An arm under the grinder's head swings a diamond across the wheel's face to dress it. Design the upright shaft that joins the arm to its rotary actuator.

Depths are measured down from the actuator's seat. The actuator's own shaft, 15.95 mm across, reaches down 18 mm and has a 5 mm cross hole at 10 mm. Two bushes of 40.05 mm bore guide our shaft, at 24 to 64 mm and 370 to 410 mm. Above the upper bush the housing opens to 54 mm. A lip seal for a 40 mm shaft sits at 410 to 418 mm. The arm's hub lies at 420 to 450 mm, with a 40 mm bore and an 8 mm cross hole at half its height, parallel to the actuator's.

The shaft swings 74 degrees with 20 N m, 25 N m at most. The diamond is 350 mm out, and the wheel pushes it down. Below the seal there is spray and grit. 25 a year.

Bushes, seal and arm all call for 40 mm. Bright bar of that size can measure 39.94 mm or less, which leaves nothing to grind, so the shaft is C45 bar of 42 mm, turned to 40.2 mm. Centreless grinding to 39.95 mm then gives the bushes 0.1 mm of play and the seal a smooth surface.

Strength doesn't decide the size: 25 N m twists the full section at 2 MPa. Stiffness is what the diamond notices. Over the 425 mm between the two cross holes the shaft winds up 0.0005 rad, which moves the diamond 0.19 mm.

The shaft is 447 mm long. It stops 2 mm short of the actuator's seat and 1 mm inside the arm's lower face. A 16 mm bore, 18 mm deep, takes the actuator's shaft, and a 5 mm cross hole pins the two together. An 8 mm hole, parallel to it, pins the arm.

A circlip groove lies level with the top of the upper bush. The circlip rests there, and carries the weight of shaft and arm and the wheel's downward push.

The shaft goes in from above, so its lower end has to open the seal's lip. A 1 mm chamfer can fold the lip: it leaves the end 37.95 mm across, where a 40 mm seal calls for 37 mm. So the shaft tapers from 39.95 to 37 mm over its last 5 mm, which leaves the arm 24 mm of the full diameter to sit on. The edges of the 8 mm hole pass the lip too, and would cut it if they were sharp, so they are rounded to a radius of 1 mm. Taper and edges are polished after grinding.

The model, in build123d:

```python
"""Dresser shaft, upright as fitted. Heights are from the machine's floor; the actuator's seat is at 1635."""

import math
from build123d import *

CHUCK_Z = 970
CROSS_PIN_D = 5
WHEEL_GAP = 280  # the new wheel's face above the chuck, as drawn
WHEEL_Z = CHUCK_Z + WHEEL_GAP
NECK_Z = 1570
DRESSER_D = 40
DRESSER_HUB_Z = (WHEEL_Z - 65, WHEEL_Z - 35)
DRESSER_LUG_Z = (NECK_Z + 25, NECK_Z + 65)
ACTUATOR_SHAFT = (16, 18)
CIRCLIPS = {20: (1.2, 19, 1.3, 2.6), 40: (1.75, 37.5, 1.85, 4.4),  # DIN 471: thick, groove, slot, wide
            80: (2.5, 83.5, 2.65, -7)}  # DIN 472
RUN = 0.05
UP = (0, 0, 1)
RIGHT = (1, 0, 0)
BACK = (0, 1, 0)


def both(half, middle=0):
    return middle - half, middle + half


CUT = Mode.SUBTRACT
AXES = {"X": RIGHT, "Y": BACK, "Z": UP}


def across(axis, level):
    """The sketch plane square to an axis. Its coordinates are (y, z), (x, z) or (x, y)."""
    return {"X": Plane.YZ.offset(level), "Y": Plane.XZ.offset(-level), "Z": Plane.XY.offset(level)}[axis]


def blended(points, radii, closed):
    """Lines through the points, with an arc at each corner that has a radius."""
    corners = []
    for k, (p, r) in enumerate(zip(points, radii)):
        if not r:
            corners.append((p, None, p))
            continue
        a, b = (points[k - 1] - p).normalized(), (points[(k + 1) % len(points)] - p).normalized()
        half = math.radians(a.get_angle(b)) / 2
        corners.append((p + a * (r / math.tan(half)), p + (a + b).normalized() * (r / math.sin(half) - r), p + b * (r / math.tan(half))))
    edges = []
    for k, (start, middle, end) in enumerate(corners):
        if middle is not None:
            edges.append(Edge.make_three_point_arc(start, middle, end))
        following = corners[(k + 1) % len(corners)][0]
        if (closed or k < len(corners) - 1) and (following - end).length > 1e-6:
            edges.append(Edge.make_line(end, following))
    return Wire(edges)


def outline(points):
    """A face from corners (u, v) or (u, v, radius)."""
    if sum(a[0] * b[1] - a[1] * b[0] for a, b in zip(points, points[1:] + points[:1])) < 0:
        points = points[::-1]
    return Face(blended([Vector(*p[:2]) for p in points], [p[2] if len(p) > 2 else 0 for p in points], True))


def rect(us, vs, r=0):
    return [(us[0], vs[0], r), (us[1], vs[0], r), (us[1], vs[1], r), (us[0], vs[1], r)]


def boss(axis, span, d, *places, mode=Mode.ADD):
    """Cylinders along an axis, at the origin or at the places given."""
    plane = across(axis, sum(span) / 2)
    with Locations(*[plane.location * Pos(*p) for p in places or [(0, 0)]]):
        Cylinder(d / 2, abs(span[1] - span[0]), mode=mode)


def bore(axis, span, d, *places):
    boss(axis, span, d, *places, mode=CUT)


def broken(profile, edge):
    """The same corners, with a chamfer on each square outside one that is off the axis."""
    points = [p for k, p in enumerate(profile) if math.dist(p[:2], profile[k - 1][:2]) > 1e-6]
    sense = sum(a[0] * b[1] - a[1] * b[0] for a, b in zip(points, points[1:] + points[:1]))
    corners = []
    for k, p in enumerate(points):
        here = Vector(*p[:2])
        sides = [Vector(*q[:2]) - here for q in (points[k - 1], points[(k + 1) % len(points)])]
        size = min(edge, *[round(side.length / 2, 1) for side in sides])
        if p[0] and len(p) == 2 and size > 0.2 and abs(sides[0].dot(sides[1])) < 1e-6 and sides[1].cross(sides[0]).Z * sense > 0:
            corners += [tuple(here + side.normalized() * size)[:2] for side in sides]
        else:
            corners.append(p)
    return corners


def turned(axis, profile, at=(0, 0), mode=Mode.ADD, edge=0):
    """Revolves corners (radius, place along the axis); edge is the chamfer."""
    origin, along = across(axis, 0).from_local_coords(at), Vector(AXES[axis])
    outward = Vector(UP if axis == "X" else RIGHT)
    revolve(Plane(origin, outward, outward.cross(along)) * outline(broken(profile, edge)), Axis(origin, along), mode=mode)


def ring(axis, span, inner, outer, at=(0, 0), mode=Mode.ADD, edge=0):
    turned(axis, [p[:2] for p in rect((inner / 2, outer / 2), span)], at, mode, edge)


def stepped(axis, start, *steps, hole=0, edge=0):
    """A shaft from its start, in steps of (diameter, end)."""
    profile = [(hole / 2, start)]
    for d, end in steps:
        profile += [(d / 2, profile[-1][1]), (d / 2, end)]
    turned(axis, profile + [(hole / 2, steps[-1][1])], edge=edge)


def circlip_groove(axis, d, face, side, at=(0, 0)):
    """The groove of a circlip that bears on face and lies toward side."""
    _, groove, slot, wide = CIRCLIPS[d]
    ring(axis, (face, face + side * slot), groove, groove + wide, at, CUT)


DRESSER_TOP = DRESSER_LUG_Z[1] - 2
DRESSER_CLIP_Z, DRESSER_PIN_Z = DRESSER_TOP - 22, DRESSER_TOP - 8
DRESSER_LEAD_IN = (37, 5)  # diameter of the lower end, and length of its taper

with BuildPart() as shaft:
    stepped("Z", DRESSER_HUB_Z[0] + 1, (DRESSER_D - RUN, DRESSER_TOP), edge=1)
    foot, r = DRESSER_HUB_Z[0] + 1, (DRESSER_D - RUN) / 2
    turned("Z", [(DRESSER_LEAD_IN[0] / 2, foot), (r, foot), (r, foot + DRESSER_LEAD_IN[1])], mode=CUT)  # opens the seal's lip
    circlip_groove("Z", DRESSER_D, DRESSER_CLIP_Z, 1)
    bore("Z", (DRESSER_TOP - ACTUATOR_SHAFT[1], DRESSER_TOP), ACTUATOR_SHAFT[0])
    bore("Y", both(DRESSER_D), 8, (0, sum(DRESSER_HUB_Z) / 2))
    fillet(shaft.edges().filter_by(GeomType.BSPLINE), 1)  # this hole's edges pass the seal's lip; polished
    bore("Y", both(DRESSER_D), CROSS_PIN_D, (0, DRESSER_PIN_Z))

result = shaft.part
```
